Behind the cabinet of a drilling machine runs a track for a travelling head, and this part ties the track's supports to the cabinet at five places. It bridges the 385 mm from the rear face of an 80 × 80 mm steel post to the front face of an 80 × 80 mm leg whose top is 385 mm above the floor; a rail beam 100 mm wide rests on it at that same level, centred 220 mm behind the post. Allow 900 N down from head and beam together; any give here shows in the drilled holes. With five in a machine, 600 are made a year.

Stiffness matters here, not strength. I use 80 × 80 × 5 hollow section in S235, as wide as the post and the leg, so its sides lie flush with theirs and both ends are plain square saw cuts.

Taken as simply supported, the load of 900 N at 220 mm from one end and 165 from the other gives 900 × 220 × 165 / 385 = 85 N m. On 33,700 mm³ that is 2.5 MPa, and the tube gives about 0.004 mm, far below what a hole would show.

The flat top carries the rail beam without packing. Post and leg close both ends, so a 6.6 mm hole in the middle of the underside lets hot air out during welding.

The part in build123d (millimetres):

```python
"""Ledge arm."""

from build123d import *

UP = (0, 0, 1)
BED_DEPTH = 380
TUBE = 80
WALL = 5
LEG_Y = 805


def facing(point, way):
    return Plane(point, z_dir=way).location


def bosses(points, way, d, length, mode=Mode.ADD):
    with Locations(*[facing(p, way) for p in points]):
        Cylinder(d / 2, length, align=(Align.CENTER, Align.CENTER, Align.MIN), mode=mode)


def holes(points, way, d, depth):
    bosses(points, way, d, depth, Mode.SUBTRACT)


def hollow_section(plane, w, h, wall, ends):
    """A length of rectangular tube along the plane's normal."""
    with BuildSketch(plane.offset(ends[0])) as section:
        RectangleRounded(w, h, 1.5 * wall)
        RectangleRounded(w - 2 * wall, h - 2 * wall, 0.5 * wall, mode=Mode.SUBTRACT)
    extrude(section.sketch, ends[1] - ends[0])


w = TUBE
h = TUBE
wall = WALL
length = LEG_Y - TUBE / 2 - BED_DEPTH

with BuildPart() as tube:
    hollow_section(Plane.YZ, w, h, wall, (0, length))
    holes([(length / 2, 0, -h / 2)], UP, 6.6, wall)

result = tube.part
```
